- Closes the back of a surge protector's housing and hangs it on a 35 mm hat rail with 1 mm lips.
- Datum: housing rear face and rail middle; z up, mm.
- Housing opening: 33.2 wide, 6.8 deep from the open bottom at z -45 up to +43.6, then 4.5 deep up to the top at +45. Its sides have windows 4.8 high at z ±33, depth 5.25 to 7.95.
- Rail: front face at depth 5.4, upper edge at z +17.7.
- Sliding latch at x -7.5: frame 11.6 wide and 3 thick, wings 13.6 wide, stroke 2.4 downwards. Its two side arms must be bent inwards by the stroke and so return it. A stop on the housing, 1.1 wide and at z -23.8 to -21.2, reaches back through the cover to depth 3.9 and stops the latch when shut.
- Terminal strips at four places, centred at x ±9, need backing at depth 23.3 near z ±30; up to 200 N each.
- Four terminal cages must stop at depth 13.3, near z ±32.
- A 60 N forward pull on the housing passes to the rail.
- 600 V inside; 100,000 a year.

One moulding in flame-retardant PA6 can be cover, rail foot and latch guide. Its floor is 1.4 mm thick, with pockets in the rear to keep sections even.

Two fixed hooks reach 1.3 mm behind the upper rail lip, leaving a 1.2 mm slot. Windows through the floor let the other mould half form these hooks and the latch's lips, so no slides are needed. The notches beside the latch slope inwards by 1.4 mm over 2.8 mm, steep enough for the arms to push it back.

T-shaped posts rise 16.5 mm to the strips. After draft, the bar of the T keeps about 13 mm² at its tip, so 200 N gives 15 MPa. Lower ribs stop the cages.

Four ramped barbs snap into the housing and overlap its wall by 0.6 mm. Each takes 15 N of the 60 N pull, about 6 MPa; the push on a post loads the nearest far more and needs a test.

The model, in FreeCAD:

```python
"""Rear plate."""

import math

import FreeCAD as App
import Part
from FreeCAD import Vector

WIDTH = 36
HEIGHT = 90
MODULE = 18
SIDE = WIDTH / 2
TOP = HEIGHT / 2
WALL, DRAFT, SEAM, PLAY = 1.4, 0.5, 0.1, 0.2
SHUT_OFF = 3                                               # lean of the edges along which cavity and core shut
RAIL_Y, RAIL_Z, RAIL_SLOT, HOOK = 5.4, 17.7, 1.2, 1.3      # foot for the hat rail 35 x 7.5, IEC 60715
BEVEL, LEAN, RIM_Y = 3.5, 1.8, 4.5                         # lower rear bevel; lean and depth of the rear top rim
PLATE_X, PLATE_Y = SIDE - WALL - SEAM, RAIL_Y + WALL
HOOK_X, HOOK_W, RIBS_X, RIB_W = 11.1, 4.6, (4.3, 11.4), 1.7
POCKET_X0, POCKET_X, SNAP_Z, SNAP_L, SNAP_H = 1.8, 15, 33, 2.4, 4.8
LATCH_X = -7.5
LATCH_STROKE = 2.4
EYE_X = 3.9
GUIDE_X = 6
LIP_T = 2.2
WING_X = 6.8
WING_Z = -20.3
LIP_Z0 = -40.2
LIP_Z1 = -33.2
STEM_X = 1.2
NOTCH = [(6.7, -25.5), (7.4, -27.9), (GUIDE_X, -30.7)]     # its lower slope returns the latch
STOP_Z = -23.8
SCREW_Z = 35.3
STRIP_Y = 23.3
SADDLE_T = 1.5
SADDLE_W = 11
SADDLE_L = 11.6
FOOT_Z1 = 29.3
CAGE_Y = 13.3


def rect(x0, x1, z0, z1):
    """The (x, z) corners of a rectangle, counterclockwise."""
    x0, x1 = sorted((x0, x1))
    return [(x0, z0), (x1, z0), (x1, z1), (x0, z1)]


def centred(x, z, width, height):
    """The corners of a rectangle around (x, z)."""
    return rect(x - width / 2, x + width / 2, z - height / 2, z + height / 2)


def block(x0, x1, y0, y1, z0, z1):
    return Part.makeBox(x1 - x0, y1 - y0, z1 - z0, Vector(x0, y0, z0))


def outline(corners, x):
    """A face in the y-z plane at x, whose corners are (y, z) or (y, z, radius)."""
    points = [Vector(x, c[0], c[1]) for c in corners]
    bends = []
    for i, corner in enumerate(corners):
        point = points[i]
        if len(corner) == 3:
            radius = corner[2]
            u = (points[i - 1] - point).normalize()
            v = (points[(i + 1) % len(points)] - point).normalize()
            half = u.getAngle(v) / 2
            start = point + u * (radius / math.tan(half))
            middle = point + (u + v).normalize() * (radius / math.sin(half) - radius)
            end = point + v * (radius / math.tan(half))
            bends.append((start, middle, end))
        else:
            bends.append((point,))
    edges = []
    for i, bend in enumerate(bends):
        edges.append(Part.LineSegment(bends[i - 1][-1], bend[0]).toShape())
        if len(bend) == 3:
            edges.append(Part.Arc(*bend).toShape())
    return Part.Face(Part.Wire(edges))


def symmetric(half):
    """The corners of one half, and their mirror images in x."""
    return half + [(-x, z) for x, z in reversed(half)]


def drafted(corners, y0, y1, angle=DRAFT):
    """A prism on counterclockwise (x, z) corners at y0, with flanks that draw in towards y1."""
    inset = abs(y1 - y0) * math.tan(math.radians(angle))
    count = len(corners)
    near = [Vector(x, y0, z) for x, z in corners]
    far = []
    for i, point in enumerate(near):
        a = (point - near[i - 1]).normalize()
        b = (near[(i + 1) % count] - point).normalize()
        mitre = (b - a) * (inset / (a.x * b.z - a.z * b.x))
        far.append(point + mitre + Vector(0, y1 - y0, 0))
    loops = [near, far]
    for i in range(count):
        loops.append([near[i - 1], near[i], far[i], far[i - 1]])
    faces = [Part.Face(Part.makePolygon(loop + loop[:1])) for loop in loops]
    return Part.makeSolid(Part.makeShell(faces))


REAR_LINE = [(LEAN, TOP, 1), (0, RAIL_Z, 0.8), (RAIL_Y, RAIL_Z), (RAIL_Y, -RAIL_Z - PLAY), (3.4, -RAIL_Z - PLAY, 1),
             (0, -20.2, 1.5), (0, -42.8, 1), (BEVEL, -TOP, 1)]


def tool_relief():
    """A ramp in the underside that leads a screwdriver into the latch's eye."""
    ramp = outline([(RAIL_Y, -TOP), (RAIL_Y + 5, -TOP), (RAIL_Y, 1 - TOP)], LATCH_X - EYE_X)
    return ramp.extrude(Vector(2 * EYE_X, 0, 0))


def plate_windows():
    """Windows through the rear plate's floor that free the rail hooks and the lips of the latch guide."""
    windows = []
    for s in (1, -1):
        hook = rect(s * HOOK_X - HOOK_W / 2 - SEAM, s * HOOK_X + HOOK_W / 2 + SEAM, RAIL_Z - HOOK - SEAM, RAIL_Z)
        windows.append(drafted(hook, RAIL_Y - RAIL_SLOT, PLATE_Y, -SHUT_OFF))
        lips = [
            rect(LATCH_X + s * (STEM_X + SEAM), LATCH_X + s * (GUIDE_X + SEAM), LIP_Z0 - SEAM, LIP_Z1 + SEAM),
            rect(LATCH_X + s * 4.8, LATCH_X + s * (GUIDE_X + SEAM), NOTCH[0][1] - SEAM, -18.6),
            rect(LATCH_X + s * 4.8, LATCH_X + s * (WING_X + 0.25), WING_Z - LATCH_STROKE, -18.6),
        ]
        windows += [drafted(lip, LIP_T, PLATE_Y, -SHUT_OFF) for lip in lips]
    windows.append(block(LATCH_X - 0.8, LATCH_X + 0.8, RAIL_Y, PLATE_Y, STOP_Z - PLAY, STOP_Z + 2.8))      # way for the latch's stop
    windows.append(block(3, POCKET_X, 4.5, PLATE_Y, -23.6, -19.3))      # coring behind the small pockets
    return windows[0].multiFuse(windows[1:]).removeSplitter()


plate = drafted(rect(-PLATE_X, PLATE_X, -TOP - 1, TOP + 1), RAIL_Y, 0)
plate = plate.fuse(block(-PLATE_X, PLATE_X, RAIL_Y, PLATE_Y, -TOP, TOP))
under = TOP - WALL - SEAM
profile = outline(REAR_LINE + [(PLATE_Y, -TOP), (PLATE_Y, under), (RIM_Y - SEAM, under), (RIM_Y - SEAM, TOP)], -SIDE)
plate = plate.common(profile.extrude(Vector(2 * SIDE, 0, 0))).removeSplitter()

pockets = [rect(s * 0.8, s * POCKET_X, 19.2, 42.5) for s in (1, -1)]
pockets.append(rect(POCKET_X0, POCKET_X, -38.4, -25))
pockets.append(rect(POCKET_X0, POCKET_X, -TOP - 1, -39.6))
guide = [(GUIDE_X, -TOP - 1),
         (GUIDE_X, LIP_Z0), (STEM_X + PLAY, LIP_Z0), (STEM_X + PLAY, LIP_Z1), (GUIDE_X, LIP_Z1),      # lower lips
         *NOTCH[::-1], (5, NOTCH[0][1]), (5, -18.8), (WING_X + PLAY, -18.8), (WING_X + PLAY, -17)]
pockets.append([(LATCH_X + x, z) for x, z in symmetric(guide)])
for pocket in pockets:
    plate = plate.cut(drafted(pocket, RAIL_Y, 0, -DRAFT))
for x0, x1 in zip((POCKET_X0, *(x + RIB_W for x in RIBS_X)), (*RIBS_X, POCKET_X)):      # three small pockets
    plate = plate.cut(block(x0, x1, 0, 3, -23.8, -RAIL_Z))
plate = plate.removeSplitter()

details = [block(x, x + RIB_W, 3.4, RAIL_Y, -18.4, -RAIL_Z) for x in RIBS_X]      # pads that limit the rail's play, 0.4 below its lower edge
details.append(block(1, POCKET_X + 1, RIM_Y, RAIL_Y, -TOP, -39))      # the lowest pocket is shallower
details.append(block(-2.6, 2.6, RIM_Y - SEAM, RAIL_Y, 39.6, 43))      # boss below the middle of the top rim
for x in (HOOK_X, -HOOK_X):
    hook = outline([(0.2, RAIL_Z + 0.6), (0.9, RAIL_Z - HOOK), (RAIL_Y - RAIL_SLOT, RAIL_Z - HOOK),
                    (RAIL_Y - RAIL_SLOT, RAIL_Z + 0.6)], x - HOOK_W / 2)
    details.append(hook.extrude(Vector(HOOK_W, 0, 0)))
plate = plate.multiFuse(details).removeSplitter()
plate = plate.cut(plate_windows()).cut(tool_relief()).removeSplitter()

details = []
barb = [(PLATE_X - 1, RAIL_Y), (PLATE_X + 0.7, RAIL_Y), (PLATE_X + 0.7, RAIL_Y + 0.8),
        (PLATE_X, RAIL_Y + SNAP_L), (PLATE_X - 1, RAIL_Y + SNAP_L)]
for s in (1, -1):
    for t in (1, -1):
        points = [Vector(s * x, y, t * SNAP_Z - SNAP_H / 2 + PLAY) for x, y in barb]
        face = Part.Face(Part.makePolygon(points + points[:1]))
        details.append(face.extrude(Vector(0, 0, SNAP_H - 2 * PLAY)))
        # T-posts back the terminal strips against the push of plug and screwdriver
        post_z = SCREW_Z - (SADDLE_L - SADDLE_T) / 2
        details.append(drafted(centred(s * MODULE / 2, t * post_z, SADDLE_W, SADDLE_T), PLATE_Y, STRIP_Y))
        details.append(drafted(centred(s * LATCH_X, t * (FOOT_Z1 - 1.8), 1.3, 5), PLATE_Y, STRIP_Y))
        # stop the open cages
        details.append(drafted(centred(s * LATCH_X, t * (FOOT_Z1 + 3), 1, 10), PLATE_Y, CAGE_Y))
plate = plate.multiFuse(details).removeSplitter()

result = plate
Part.show(result)
```
